We need a housing round a motor's tachometer and encoder coupling, 3,000 a year. Take z = 0 at the rear shield's face, z rearward, y up from the shaft.

The shield has a 104 mm spigot, 6 long; the rear cover, at z = 56, has the same. Outside, the piece must run flush with a 115 mm square body with R19 corners. Four M5 cover screws pass through at (±48.5, ±37.5). The housing must also stay on when the cover is off: the shield has M4 threads at (51.5, 29) and (-51.5, -29). Dowels of 3 mm stand at (28, -51.5) on both neighbours.

On top sits a connector base, centred at z = 29, with M4 screws at ±20 along and ±30.5 across. Fifteen leads rise into it, and it must be earthed through bare metal: round each screw a 6.8 mm pad reaches 1.1 mm below the base, through a gasket squeezed to 0.8 mm. Clamp screws need a key from the near side (-x) at z = 8, 9.5 below the axis, and from the far side at z = 45, 5.8 below. Everything must keep out oil mist.

The outside is the same all along, so I saw the piece from an extruded 6063 profile. It needs no draft, and the hollow corners let the cover screws through without deep drilling.

- Both ends are bored to 104 H7 for only 6.5 mm, with a recess for a 1.5 mm O-ring. Between them the bore stays at 101, which leaves a 7 mm wall for threads.
- Two M4 screws of the housing's own sit in deep counterbores, seated at z = 21, and hold it while the cover is off.
- A 38 x 44 window with R6 corners passes the leads. Round each base screw a 7 mm spot face, 0.3 deep, gives bare metal for earthing.
- Each key hole is threaded M5 x 0.5, with a 15 mm recess and an O-ring groove, so a flush plug can close it.
- The dowel holes are 3.2 mm: they clock the joint and leave centring to the spigots.

The part in CadQuery (millimetres):

```python
"""Feedback housing."""

import math
import cadquery as cq

BODY, BODY_R = 115, 19
HOUSING_X, HOUSING_L = 46, 202  # each _X runs along the shaft from the motor's front flange; this piece's z = 0 is at FEEDBACK_X
BAND_X, BAND_T = HOUSING_X + HOUSING_L, 10
FEEDBACK_X, FEEDBACK_L = BAND_X + BAND_T, 56
CLEAR = {2: 2.4, 2.5: 2.9, 3: 3.4, 4: 4.5, 5: 5.5, 6: 6.6, 8: 9}  # clearance holes
PITCH = {2: 0.4, 2.5: 0.45, 3: 0.5, 4: 0.7, 5: 0.8, 6: 1, 8: 1.25, 12: 1.75}
CORNERS = [(1, 1), (-1, 1), (-1, -1), (1, -1)]
PROFILE_BORE, PROFILE_WALL = 101, 2.5
VOID_FROM, VOID_INNER_R, VOID_R = 34.5, 57.5, 2  # the motor's stator housing has the same profile and is shrunk on, so the wall is as thick at the voids as at the flats
PORT_D, PORT_WALL, PORT_MOUTH, PORT_WEB = 5.5, 1.5, 3, 2  # an open screw port in each void guides a tie rod in the stator housing; here it stays empty
PILOT_D = 104
PILOT_SEAT_L = 6.5  # the feedback housing keeps its full wall between the two seats, for the plugs' threads
GLAND_DEPTH = 1.15
GLAND_WIDTH = 2
TIE_AT = 45
FEEDBACK_SCREW_AT = [(51.5 * side, 29 * side) for side in (1, -1)]  # two M4 keep the feedback housing on while the cover is off
FEEDBACK_SEAT_Z, FEEDBACK_SINK_D = 21, 7.5
DOWEL_AT = (28, -51.5)
DOWEL_SLIP_D, DOWEL_SLIP_DEPTH = 3.2, 6
HUB_X = 261
HUB_CLAMP_L = 10
CLAMP_SCREW_OFFSET = 9.5
COUPLING_X = 299
COUPLING_HUB = 8
COUPLING_SCREW_OFFSET = 5.8
BASE_X = 287
BASE_SCREW_AT = (20, 30.5)
BASE_THREAD_L, BASE_DRILL_L = 9.5, 11.5
GASKET_HOLE = 7
PAD_SINK = 0.3
WINDOW_L, WINDOW_W, WINDOW_R = 38, 44, 6  # in the feedback housing, under the base
PLUG_X = HUB_X + HUB_CLAMP_L / 2  # in line with the tachometer's clamp screw
FAR_PLUG_X = COUPLING_X + COUPLING_HUB / 2  # a second plug, on the far side, for the coupling's screw
PLUG_HEAD_T = 1.5
PLUG_SINK_D = 15
PLUG_THREAD = 5
PLUG_GROOVE_D = 10.8


def tan(degrees):
    return math.tan(math.radians(degrees))


def drilled_holes(plane, points, d, depth, point=140):
    """Blind holes to cut, down from the plane; point is the drill's angle."""
    tip = d / 2 / tan(point / 2)
    drill = (
        cq.Workplane("XZ")
        .polyline([(0, 0), (d / 2, 0), (d / 2, -depth), (0, -depth - tip)])
        .close()
        .revolve()
        .val()
    )
    return cq.Workplane(plane).pushPoints(points).eachpoint(lambda loc: drill.moved(loc), True)


BASE_SCREWS = [(BASE_SCREW_AT[0] * a, BASE_SCREW_AT[1] * b) for a, b in CORNERS]


def corner_voids():
    """The four hollows of the profile, which the cover screws pass through."""
    inside = BODY - 2 * PROFILE_WALL
    return (
        cq.Workplane()
        .rect(inside, inside)
        .extrude(FEEDBACK_L)
        .edges("|Z")
        .fillet(BODY_R - PROFILE_WALL)
        .cut(cq.Workplane().circle(VOID_INNER_R).extrude(FEEDBACK_L))
        .cut(cq.Workplane().rect(2 * VOID_FROM, BODY).extrude(FEEDBACK_L))
        .cut(cq.Workplane().rect(BODY, 2 * VOID_FROM).extrude(FEEDBACK_L))
        .edges("|Z")
        .filter(lambda e: min(abs(e.Center().x), abs(e.Center().y)) < VOID_FROM + 0.1)
        .fillet(VOID_R)
    )


def at_ports(outward=0):
    """The screw ports' places, moved outward along the diagonals."""
    return cq.Workplane().polarArray(math.hypot(TIE_AT, TIE_AT) + outward, 45, 360, 4)


def housing_profile():
    web_l = PORT_D + PROFILE_WALL
    return (
        cq.Workplane()
        .rect(BODY, BODY)
        .extrude(FEEDBACK_L)
        .edges("|Z")
        .fillet(BODY_R)
        .cut(cq.Workplane().circle(PROFILE_BORE / 2).extrude(FEEDBACK_L))
        .cut(corner_voids())
        # screw ports, hung from the outer wall
        .union(at_ports().circle(PORT_D / 2 + PORT_WALL).extrude(FEEDBACK_L))
        .union(at_ports(web_l / 2).rect(web_l, PORT_WEB).extrude(FEEDBACK_L))
        .cut(at_ports().circle(PORT_D / 2).extrude(FEEDBACK_L))
        .cut(at_ports(-PORT_D / 2).rect(PORT_D, PORT_MOUTH).extrude(FEEDBACK_L))
    )


def gland(d, face, way):
    """An O-ring's recess and the lead-in of a bore, from the end face inward."""
    floor = face + way * GLAND_DEPTH
    return [(d / 2 + GLAND_WIDTH, face), (d / 2 + GLAND_WIDTH, floor), (d / 2 + 0.3, floor), (d / 2, floor + way * 0.3)]


def pilot_seat(face, way):
    floor = face + way * PILOT_SEAT_L
    return [*gland(PILOT_D, face, way), (PILOT_D / 2, floor), (PROFILE_BORE / 2 - 0.5, floor)]


FEEDBACK_HOUSING_BORE = [*pilot_seat(0, 1), *pilot_seat(FEEDBACK_L, -1)[::-1]]
TOP_FACE = cq.Plane(origin=(0, BODY / 2, BASE_X - FEEDBACK_X), xDir=(0, 0, 1), normal=(0, 1, 0))  # under the middle of the base
PLUG_FACES = [
    cq.Plane(origin=(-BODY / 2, -CLAMP_SCREW_OFFSET, PLUG_X - FEEDBACK_X), xDir=(0, 0, 1), normal=(-1, 0, 0)),
    cq.Plane(origin=(BODY / 2, -COUPLING_SCREW_OFFSET, FAR_PLUG_X - FEEDBACK_X), xDir=(0, 0, 1), normal=(1, 0, 0)),
]

housing = housing_profile().cut(
    cq.Workplane("XZ").polyline([(0, 0), *FEEDBACK_HOUSING_BORE, (0, FEEDBACK_L)]).close().revolve()
)

# window and screw holes under the base
housing = (
    housing.copyWorkplane(cq.Workplane(TOP_FACE))
    .placeSketch(cq.Sketch().rect(WINDOW_L, WINDOW_W).vertices().fillet(WINDOW_R))
    .cutBlind(-BODY / 4)
)
housing = (
    housing.copyWorkplane(cq.Workplane(TOP_FACE))
    .pushPoints(BASE_SCREWS)
    .cboreHole(4, GASKET_HOLE, PAD_SINK, BASE_THREAD_L)
    .cut(drilled_holes(TOP_FACE, BASE_SCREWS, 4 - PITCH[4], BASE_DRILL_L))
)

# the housing's own two screws
housing = (
    housing.copyWorkplane(cq.Workplane("XY", origin=(0, 0, FEEDBACK_L)))
    .pushPoints(FEEDBACK_SCREW_AT)
    .cboreHole(CLEAR[4], FEEDBACK_SINK_D, FEEDBACK_L - FEEDBACK_SEAT_Z)
)

# plugs, each with an O-ring groove under its head
for side in PLUG_FACES:
    housing = (
        housing.copyWorkplane(cq.Workplane(side))
        .pushPoints([(0, 0)])
        .cboreHole(PLUG_THREAD, PLUG_SINK_D, PLUG_HEAD_T, BODY / 4)
    )
    housing = housing.cut(
        cq.Workplane(side)
        .workplane(offset=-PLUG_HEAD_T)
        .circle((PLUG_GROOVE_D + GLAND_WIDTH) / 2)
        .circle((PLUG_GROOVE_D - GLAND_WIDTH) / 2)
        .extrude(-GLAND_DEPTH)
    )

# a dowel hole in each end face
for z, out in ((0, -1), (FEEDBACK_L, 1)):
    end = cq.Plane(origin=(*DOWEL_AT, z), xDir=(1, 0, 0), normal=(0, 0, out))
    housing = housing.cut(drilled_holes(end, [(0, 0)], DOWEL_SLIP_D, DOWEL_SLIP_DEPTH))

result = housing
```
